Inside a robot's wrist, a belt pulley drives a pair of equal spur gears through a hollow trunnion. This part links the pulley to the first gear's mesh. Positions are in mm along its axis from the wrist's centre.

- Mating gear: module 1, 45 teeth, 45 away, from 54 to 59.5.
- Lip seal 24 × 32 × 4, from 60 to 64, already in the trunnion when this part goes in from the gears' side.
- Double-row ball bearing 20 × 32 × 10, from 65 to 75.
- Pulley: bore 14, from 75.5 to 87.5, with a key 5 wide and 10 long.
- The trunnion, with this part in it, goes in through a 48 bore.
- Torque 3.8 N m at peak; up to 6,000 rpm.
- Grease on the gear side, dry belt outside. 300 a year.

Gear and shaft are one piece, since a separate gear would need a joint in 5.5 mm of width. It is turned from heat-treated 42CrMo4. The seats and seal track are ground, and the teeth are finish-hobbed last, held on the journal, so they run true to the bearing. They stay as hobbed: nitriding would swell the ground seats by 0.01 to 0.02 mm, and the journal's whole press fit is 0.01.

With 45 teeth of module 1 the tip is 47 mm across and passes the 48 mm bore. The peak tooth force is 3.8/0.0225 = 169 N, and the bending stress about 169/(5.5 × 1 × 0.4) = 77 MPa, which is low. The flanks bear about 190 × 2.5 × √(2 × 169/(5.5 × 45)) = 555 MPa, of the 770 that this steel lasts at, so they need no nitriding.

From the gear outward the shaft only steps down: 24 mm for the seal, 20 for the bearing, 14 for the pulley. A cone of about 20° before the seal track opens the lip as the shaft slides in. The keyway is 3 mm deep.

The model, in CadQuery:

```python
"""Twist input gear."""

import math
import cadquery as cq

SNUG = 0.01  # added to the journal that a bearing is pressed onto
LEAD = 0.5


def polar(r, angle, centre=(0, 0)):
    return centre[0] + r * math.cos(math.radians(angle)), centre[1] + r * math.sin(math.radians(angle))


WRIST_MOTOR_SHAFT, WRIST_MOTOR_KEY = 14, 5
PULLEY_W = 12
PULLEY_Y = 75.5
TWIST_MODULE = 1
TWIST_TEETH = 45
TWIST_GEAR_Y = (54, 59.5)
INPUT_BEARING = (20, 32, 10, 24.5)
INPUT_BEARING_Y = 65
INPUT_SEAL = (24, 32, 4)
# DIN 6885: along its shaft, and from its axis
KEY_WIDTH, KEY_LENGTH, KEY_MIDDLE, KEY_FLOOR = WRIST_MOTOR_KEY, 10, PULLEY_Y + PULLEY_W / 2, WRIST_MOTOR_SHAFT / 2 - 3
INPUT_JOURNAL = INPUT_BEARING[0] + SNUG
PULLEY_END = PULLEY_Y + PULLEY_W
TRACK_END = INPUT_BEARING_Y - 2.7  # a cone of 20 degrees leads the seal's lip onto its track
INPUT_SHAFT_SECTION = [
    (0, TWIST_GEAR_Y[1]),
    (INPUT_SEAL[0] / 2, TWIST_GEAR_Y[1]),
    (INPUT_SEAL[0] / 2, TRACK_END),
    (INPUT_SEAL[0] / 2 - 1, INPUT_BEARING_Y),
    (INPUT_JOURNAL / 2, INPUT_BEARING_Y),
    (INPUT_JOURNAL / 2, PULLEY_Y - LEAD),
    (INPUT_BEARING[0] / 2 - LEAD, PULLEY_Y),
    (WRIST_MOTOR_SHAFT / 2 - 0.01, PULLEY_Y),
    (WRIST_MOTOR_SHAFT / 2 - 0.01, PULLEY_END - LEAD),
    (WRIST_MOTOR_SHAFT / 2 - LEAD, PULLEY_END),
    (0, PULLEY_END),
]
BACKLASH = 0.06  # taken off each tooth; a 50 to 1 gear set after the twist pair divides that pair's play


def teeth(plane, module, count):
    """An involute gear's outline with a tooth on x: 20 degrees, 2.25 modules deep, with rounded roots."""
    pitch, alpha = module * count / 2, math.radians(20)
    base, tip, root = pitch * math.cos(alpha), pitch + module, pitch - 1.25 * module

    def half(r):
        a = math.acos(min(base / r, 1))
        return math.degrees((math.pi / 2 - BACKLASH / module) / count + math.tan(alpha) - alpha - math.tan(a) + a)

    low, gap = pitch - 0.8 * module, 180 / count
    outline = plane.moveTo(*polar(low, -half(low)))
    for k in range(count):
        middle = 2 * gap * k
        outline = (
            outline
            .threePointArc(polar(pitch, middle - half(pitch)), polar(tip, middle - half(tip)))
            .lineTo(*polar(tip, middle + half(tip)))
            .threePointArc(polar(pitch, middle + half(pitch)), polar(low, middle + half(low)))
            .threePointArc(polar(root, middle + gap), polar(low, middle + 2 * gap - half(low)))
        )
    return outline.close()


gear = teeth(cq.Workplane("XY", origin=(0, 0, TWIST_GEAR_Y[0])), TWIST_MODULE, TWIST_TEETH).extrude(
    TWIST_GEAR_Y[1] - TWIST_GEAR_Y[0]
)
shaft = cq.Workplane("XZ").polyline(INPUT_SHAFT_SECTION).close().revolve(360, (0, 0, 0), (0, 1, 0))
keyway = (
    cq.Workplane("YZ", origin=(KEY_FLOOR, 0, KEY_MIDDLE))
    .slot2D(KEY_LENGTH, KEY_WIDTH, 90)
    .extrude(KEY_WIDTH)
)

result = gear.union(shaft).cut(keyway)
```
